This lever turns freely on a 9.4 mm journal and passes the throw of a spring-driven cam to a switch's contact rotor; 20,000 are needed a year. Seen from the front, with the journal's axis as datum and angles counterclockwise from the right, the cam's 11 mm pin sweeps at 30 mm radius from 300° (open) to 194° (closed) and back, and must leave the lever at rest for the first 72° each way; the lever then moves the rotor's 12 mm ball along a line 45 mm left of the axis, from 24.4 mm below it to 4.4 mm above, while the ball strays up to 1.8 mm from the lever's midplane. A sprung 6 mm ball, centred 16.5 mm to the right, must hold it open, 8.4 mm rivet heads intrude 20 mm above the axis and 43.5 mm below it, 17 mm to each side, the depth is 6.5 mm, and welded contacts can bring 44 N m.

The lever has to ignore the pin for most of its sweep and then be carried along by it. An arc slot does this: 11.3 mm wide at 30 mm radius, with its end centres 71.4° apart. About 6 mm of steel surrounds it, and its rim ends at 41.6 mm radius, 0.9 mm short of the nearest lower rivet head.

The rotor's ball moves in a straight line while the lever turns, so the other arm is an open fork, 12.6 mm wide, in which the ball can slide. At 6 mm thick, the prongs always meet the ball at its widest circle. With welded contacts the ball takes 44,000 / 45 = 980 N close to the fork's root, or 980 / (5.2 x 6) = 31 MPa in shear on one prong.

The 30 mm hub clears the upper rivet head and has a notch 1.5 mm deep for the detent ball.

All of this is one flat outline, so it is blanked from 16MnCr5. Case hardening protects slot and fork from blows and rubbing over a tough core.

CAD program (CadQuery, mm):

```python
"""Output crank. The drive pin runs free in its arc slot for the first 72 degrees each way; its fork swings the rotor by the ball stud."""

import math
import cadquery as cq

PLAY = 0.2
PITCH = 45
POLES = [PITCH * (k - 1.5) for k in range(4)]
PIVOT_Y = -10
SWING = 40
STUD_R = 42
STUD_BALL_D = 12
SHAFT_X = -22.5
CAM_THROW = 106
DRIVE_ANGLE = 300
LOST_MOTION = 0.6  # degrees of play in the crank's slot and fork
SHAFT_END_D = 9.4
DRIVE_R = 30
DRIVE_PIN_D = 11
CRANK_T = 6
CRANK_RIM = 11.6
CRANK_HUB_D = 30
FORK_W = 23
FORK_GAP = 12.6
FORK_R = 57
BALL_D = 6
BALL_X = 16.5


def polar(r, angle):
    return r * math.cos(math.radians(angle)), r * math.sin(math.radians(angle))


def bearing(x, y):
    return math.degrees(math.atan2(y, x))


def crank_angle(tilt):
    """How far the crank's fork points below the level, with the rotor tilted so far from mid-swing toward ON."""
    return -bearing(CRANK_ARM, PIVOT_Y + polar(STUD_R, tilt)[1])


STUD_X = POLES[0]
CRANK_ARM = SHAFT_X - STUD_X
CRANK_OFF = crank_angle(-SWING / 2)
CRANK_SWING = CRANK_OFF - crank_angle(SWING / 2)
FREE_RUN = CAM_THROW - CRANK_SWING - LOST_MOTION
SLOT_ANGLE = DRIVE_ANGLE - CRANK_OFF - FREE_RUN


def disc(d, x=0, y=0):
    return cq.Workplane("XY").center(x, y).circle(d / 2).extrude(CRANK_T)


def arc_slot(r, start, sweep, width):
    end, middle, half = start + sweep, start + sweep / 2, width / 2
    start_x, start_y = polar(r, start)
    end_x, end_y = polar(r, end)
    start_dx, start_dy = polar(half, start - 90)
    end_dx, end_dy = polar(half, end + 90)
    return (
        cq.Workplane("XY")
        .moveTo(*polar(r + half, start))
        .threePointArc(polar(r + half, middle), polar(r + half, end))
        .threePointArc((end_x + end_dx, end_y + end_dy), polar(r - half, end))
        .threePointArc(polar(r - half, middle), polar(r - half, start))
        .threePointArc((start_x + start_dx, start_y + start_dy), polar(r + half, start))
        .close()
        .extrude(CRANK_T)
    )


def crank_blank():
    """The output crank with its fork level."""
    inside, outside = 4, 3  # corner radii
    half, far = FORK_W / 2 + inside, -2 * FORK_R
    corners = [(0, half), (far, half), (far, -half), (-DRIVE_R, -half), polar(DRIVE_R, SLOT_ANGLE + FREE_RUN)]
    return (
        cq.Workplane("XY")
        .polyline(corners)
        .close()
        .extrude(CRANK_T)
        .intersect(disc(2 * (FORK_R + inside)))
        .union(disc(CRANK_HUB_D + 2 * inside))
        .union(arc_slot(DRIVE_R, SLOT_ANGLE, FREE_RUN, 2 * (CRANK_RIM + inside)))
        .faces(">Z")
        .wires()
        .toPending()
        .offset2D(-inside - outside)
        .offset2D(outside)
        .extrude(-CRANK_T, combine=False)
    )


fork_end = FORK_GAP / 2 + PLAY - CRANK_ARM
fork_gap = (
    cq.Workplane("XY")
    .box(fork_end + 2 * FORK_R, FORK_GAP, CRANK_T, centered=(False, True, False))
    .translate((-2 * FORK_R, 0, 0))
    .edges("|Z")
    .fillet(STUD_BALL_D / 2)
)

crank = (
    crank_blank()
    .cut(disc(SHAFT_END_D + 0.15))
    .cut(arc_slot(DRIVE_R, SLOT_ANGLE, FREE_RUN, DRIVE_PIN_D + 0.3))
    .cut(fork_gap)
    .cut(disc(BALL_D, *polar(BALL_X, -CRANK_OFF)))  # the detent holds the contacts open until the cam arrives
)

result = crank
```
